- Fixed friction face of a small spring-applied holding brake. A lined disc is pressed against it.
- Datum: the face toward the disc, and the shaft axis.
- Disc lining: 35 to 40 mm diameter, 127 N, 0.86 N m on this face at a friction of 0.36.
- Held by three M3 screws on a 46.5 mm circle, 120° apart. Their 5.7 mm heads bear on the far side; 5 mm spacers stand on the datum face.
- A square hub turns through the middle, 26.2 mm across its corners.
- Room: a 53 mm bore around it; on the far side a fixed boss, between two of the screws, comes to 2.9 mm from the datum face.
- Dry, warm, with some lining dust. Flatness matters, because the brake opens by only 0.2 mm.
- 10,000 a year.

This is a flat ring, so I blank it from S235 sheet and grind both sides; zinc keeps rust off the friction face. The outside is 52.4 mm, which leaves 0.3 mm all round in the bore. The 28 mm hole clears the hub's corners by 0.9 mm.

Thickness is 2.4 mm, 0.5 mm short of the boss. Taking each third of the ring as a beam 40 mm long between screws, with 42 N spread along it, the stress is about 18 MPa and the sag about 0.01 mm, small beside the 0.2 mm opening.

The three 3.2 mm holes leave only 1.35 mm of metal to the rim, little more than half the thickness. Punching could bulge that edge, so they are drilled in a jig before grinding.

The model, in OpenSCAD:

```openscad
// Brake plate.

$fn = 96;

ARMATURE_D = 52.4;
BRAKE_PLATE_T = 2.4;
BRAKE_PCD = 46.5;
BRAKE_SCREWS = 3;
SPACER_BORE = 3.2;
BRAKE_PLATE_BORE = 28;

module annulus(outer, inner) {
    difference() {
        circle(d = outer);
        circle(d = inner);
    }
}

module brake_holes() {
    for (k = [0 : BRAKE_SCREWS - 1])
        rotate(60 + 360 * k / BRAKE_SCREWS)
            translate([BRAKE_PCD / 2, 0])
                circle(d = SPACER_BORE);
}

linear_extrude(BRAKE_PLATE_T)
    difference() {
        annulus(ARMATURE_D, BRAKE_PLATE_BORE);
        brake_holes();
    }
```
